Body of a clear indoor case that shows eight toy cars, free of dust, behind one door. Sizes in mm from the middle of the seam: x right, y back, z up.
- Cars: 75 × 30 × 25, 60 g, on their wheels, 10 free above and lengthwise.
- Door: 189 × 169, corners R5, rim 1 thick and 1.8 deep, landing at y 0. It weighs 43 g, centred 99 from its axis.
- Its knuckles: 9.5 long, axis x −99, y 0, centred at z 54.25 and −54.75. Pins: 2 thick, 20.2 from head to flare.
- Its rib: x 90 to 91, to y 5.2, z ±79.
- Its spring tab: 4.5 hole at y 7, z 0, inner face x 95.5.
- Stands empty with the door at any angle.
- Carries two full cases, 14.5 N, which must not slide.
- 100,000 a year.

Nine walls and shelves in one clear piece, 100,000 times a year, call for one shot of crystal polystyrene. The cells open to the front, so their cores draw out there, with 0.5 degree of draft.

Walls and back are 2.5 mm. That puts 212 g at 27.2 mm behind the seam, and with the door folded back the centre of mass lies at (212 × 27.2 + 43 × 99) / 255 = 39.3 mm. The feet reach to 40 mm. Shelves need only 1.5 mm at the front edge.

A 1.3 mm lip with sloping flanks guides the door's rim and blocks dust. Two 5 mm lugs at each knuckle leave it 0.5 mm of end play, and their 2.15 mm bores leave the pin free, since a tight pin would craze the plastic. Slots 3 mm wide clear the rib. A pip with 45 degree flanks catches the tab's hole and lets go under a firm pull. The feet fit inside a 0.8 mm rim on the next case's top.

The model, in FreeCAD:

```python
"""Body."""

import FreeCAD as App
import Part
from FreeCAD import Vector
from math import radians, tan

WIDTH, HEIGHT = 189, 169
BODY_DEPTH, DOOR_DEPTH = 41, 3
WALL = 2.5  # the body's walls, and its back
PANE = 1.2  # the door is so light that the empty case stands with it open at any angle
CORNER_R, EDGE_R, ROOT_R = 5, 1, 0.4
DRAFT = 0.5
DOOR_RIM = 1
LIP_H, LIP_FLANK, LIP_PLAY = 1.3, 15, 0.2
LEDGE, RECESS = DOOR_RIM + LIP_PLAY, DOOR_DEPTH - PANE
COLUMNS, ROWS = 2, 4
SHELF = 1.5  # shelves and divider, at the front edge
CELL_R = 1
PITCH_X = (WIDTH - 2 * WALL + SHELF) / COLUMNS
PITCH_Z = (HEIGHT - 2 * WALL + SHELF) / ROWS
RIM_L, RIM_W, RIM_T, RIM_H, RIM_Y = 178, BODY_DEPTH, 0.8, 0.8, BODY_DEPTH / 2
FOOT_LEG, FOOT_T, FOOT_H = 10, 2, 1
STACK_PLAY = 0.2
FEET_L, FEET_W = (size - 2 * (RIM_T + STACK_PLAY) for size in (RIM_L, RIM_W))
MID_Z = FOOT_H + HEIGHT / 2
BARREL_D, BARREL_L, LUG_L = 6, 20, 5
HINGE_OUT, HINGE_PITCH = 4.5, 109
HINGE_X = -WIDTH / 2 - HINGE_OUT
HINGE_ZS = (HINGE_PITCH / 2, -HINGE_PITCH / 2)
LUG_BORE = 2.15
PAD_H, PAD_L, PAD_T = 15, 10, 0.7
TAB_L = 15
TAB_HOLE = 4.5
HOLE_Y = 7
TAB_T = 1
TAB_END_T = 0.8
TAB_PLAY = 0.2
TAB_ROOT, TAB_TIP = -RECESS, TAB_L - DOOR_DEPTH
CATCH, FLANK = 0.75, 45  # the pip's top above the unbent tab; slope of the pip's flank
DRAW = 0.2  # the hole's edge presses so far into the pip's flank, and draws the door shut
CATCH_Y = HOLE_Y + TAB_HOLE / 2
CATCH_GAP = TAB_PLAY + (TAB_T - TAB_END_T) * (CATCH_Y - TAB_ROOT) / (TAB_TIP - TAB_ROOT)
PIP_D, PIP_H = 4.5, CATCH_GAP + CATCH
PIP_Y = CATCH_Y + DRAW + CATCH_GAP / tan(radians(FLANK)) - PIP_D / 2
RIB_L = 158
RIB_H = 7
RIB_T = 1
RIB_PLAY = 1  # to the right wall, and in the shelves' slots
RIB_X = WIDTH / 2 - WALL - RIB_PLAY - RIB_T / 2
SEAM = App.Placement(Vector(0, 0, 0), App.Rotation(Vector(1, 0, 0), -90))  # z to the back
SEAM_FRONT = App.Placement(Vector(0, 0, 0), App.Rotation(Vector(1, 0, 0), 90))  # z to the door


def rounded_rect(width, height, radii):
    """Rectangle with rounded corners."""
    signs = ((1, 1), (-1, 1), (-1, -1), (1, -1))
    arcs = []
    for i, ((sx, sy), radius) in enumerate(zip(signs, radii)):
        center = Vector(sx * (width / 2 - radius), sy * (height / 2 - radius), 0)
        arcs.append(Part.makeCircle(radius, center, Vector(0, 0, 1), 90 * i, 90 * (i + 1)))
    edges = []
    for arc, following in zip(arcs, arcs[1:] + arcs[:1]):
        edges += [arc, Part.makeLine(arc.Vertexes[-1].Point, following.Vertexes[0].Point)]
    return Part.Wire(edges)


def drafted_block(width, height, radii, depth, draft, placement):
    """Rounded rectangle, extruded along the placement's z and narrowing with the draft."""
    inset = depth * tan(radians(draft))
    base = rounded_rect(width, height, radii)
    end = rounded_rect(width - 2 * inset, height - 2 * inset, [r - inset for r in radii])
    end.translate(Vector(0, 0, depth))
    block = Part.makeLoft([base, end], True, True)
    block.Placement = placement
    return block


def fillet_back(solid, radius):
    """Fillet round the rearmost face."""
    back = max(solid.Faces, key=lambda face: face.CenterOfMass.y)
    return solid.makeFillet(radius, back.Edges)


body = fillet_back(
    drafted_block(WIDTH, HEIGHT, [CORNER_R] * 4, BODY_DEPTH, DRAFT, SEAM), EDGE_R
)

# Lip
lip = drafted_block(
    WIDTH - 2 * LEDGE,
    HEIGHT - 2 * LEDGE,
    [CORNER_R - LEDGE] * 4,
    LIP_H,
    LIP_FLANK,
    SEAM_FRONT,
)
body = body.fuse(lip)

# Eight cells
cells = []
for column in range(COLUMNS):
    for row in range(ROWS):
        # the corners in the body's own corners follow its wall
        radii = [
            CORNER_R - WALL
            if (column + right) % COLUMNS == 0 and (row + upper) % ROWS == 0
            else CELL_R
            for right, upper in ((1, 1), (0, 1), (0, 0), (1, 0))
        ]
        position = Vector(
            (column - (COLUMNS - 1) / 2) * PITCH_X, (row - (ROWS - 1) / 2) * PITCH_Z, -LIP_H
        )
        cell = drafted_block(
            PITCH_X - SHELF,
            PITCH_Z - SHELF,
            radii,
            LIP_H + BODY_DEPTH - WALL,
            DRAFT,
            SEAM * App.Placement(position, App.Rotation()),
        )
        cells.append(fillet_back(cell, ROOT_R))
body = body.cut(cells)

# Slots in the shelves for the door's rib
slot_x, slot_z = RIB_T / 2 + RIB_PLAY, RIB_L / 2
slot_depth = LIP_H - RECESS + RIB_H + RIB_PLAY
slot_inset = slot_depth * tan(radians(DRAFT))
slots = Part.makeWedge(
    RIB_X - slot_x,
    -LIP_H,
    -slot_z,
    -slot_z + slot_inset,
    RIB_X - slot_x + slot_inset,
    RIB_X + slot_x,
    -LIP_H + slot_depth,
    slot_z,
    slot_z - slot_inset,
    RIB_X + slot_x - slot_inset,
)
body = body.cut(slots)

# Stacking rim round a level seat
rim = Part.Face(rounded_rect(RIM_L, RIM_W, [RIM_T + ROOT_R] * 4)).extrude(Vector(0, 0, WALL))
rim.translate(Vector(0, RIM_Y, HEIGHT / 2 + RIM_H - WALL))
seat = Part.Face(
    rounded_rect(RIM_L - 2 * RIM_T, RIM_W - 2 * RIM_T, [ROOT_R] * 4)
).extrude(Vector(0, 0, RIM_H))
seat.translate(Vector(0, RIM_Y, HEIGHT / 2))
body = body.fuse(rim).cut(seat)

# Feet
feet_h = FOOT_H + WALL / 2
feet = Part.Face(rounded_rect(FEET_L, FEET_W, [EDGE_R] * 4)).extrude(Vector(0, 0, feet_h))
feet.translate(Vector(0, RIM_Y, -MID_Z))
for length, width in (
    (FEET_L - 2 * FOOT_T, FEET_W - 2 * FOOT_T),
    (FEET_L - 2 * FOOT_LEG, FEET_W),
    (FEET_L, FEET_W - 2 * FOOT_LEG),
):
    feet = feet.cut(
        Part.makeBox(length, width, feet_h, Vector(-length / 2, RIM_Y - width / 2, -MID_Z))
    )
body = body.fuse(feet)

# Hinge lugs, with the web behind the seam
lug_zs = [z + end * (BARREL_L - LUG_L) / 2 for z in HINGE_ZS for end in (1, -1)]
barrel_r = BARREL_D / 2
web_l = HINGE_OUT + WALL - ROOT_R
barrel = Part.Arc(
    Vector(0, barrel_r, 0),
    Vector(-barrel_r * 0.5**0.5, -barrel_r * 0.5**0.5, 0),
    Vector(barrel_r, 0, 0),
).toShape()
web = Part.makePolygon(
    [
        Vector(barrel_r, 0, 0),
        Vector(web_l, 0, 0),
        Vector(web_l, barrel_r, 0),
        Vector(0, barrel_r, 0),
    ]
)
lug = Part.Face(Part.Wire([barrel] + web.Edges)).extrude(Vector(0, 0, LUG_L))
lug = lug.cut(Part.makeCylinder(LUG_BORE / 2, LUG_L))
for z in lug_zs:
    body = body.fuse(lug.translated(Vector(HINGE_X, 0, z - LUG_L / 2)))
body = body.removeSplitter()
web_root_x = -WIDTH / 2 + barrel_r * tan(radians(DRAFT))
web_roots = [
    edge
    for edge in body.Edges
    if abs(edge.CenterOfMass.x - web_root_x) < 0.1
    and abs(edge.CenterOfMass.y - barrel_r) < 0.1
]
body = body.makeFillet(EDGE_R, web_roots)

# Latch pad and pip
pad_x = WIDTH / 2 + PAD_T
pad = Part.makeBox(WALL, PAD_L, PAD_H, Vector(pad_x - WALL, 0, -PAD_H / 2))
pip = Part.makeCone(
    PIP_D / 2,
    PIP_D / 2 - PIP_H / tan(radians(FLANK)),
    PIP_H,
    Vector(pad_x, PIP_Y, 0),
    Vector(1, 0, 0),
)
body = body.fuse(pad).fuse(pip).removeSplitter()

result = body
Part.show(result)
```
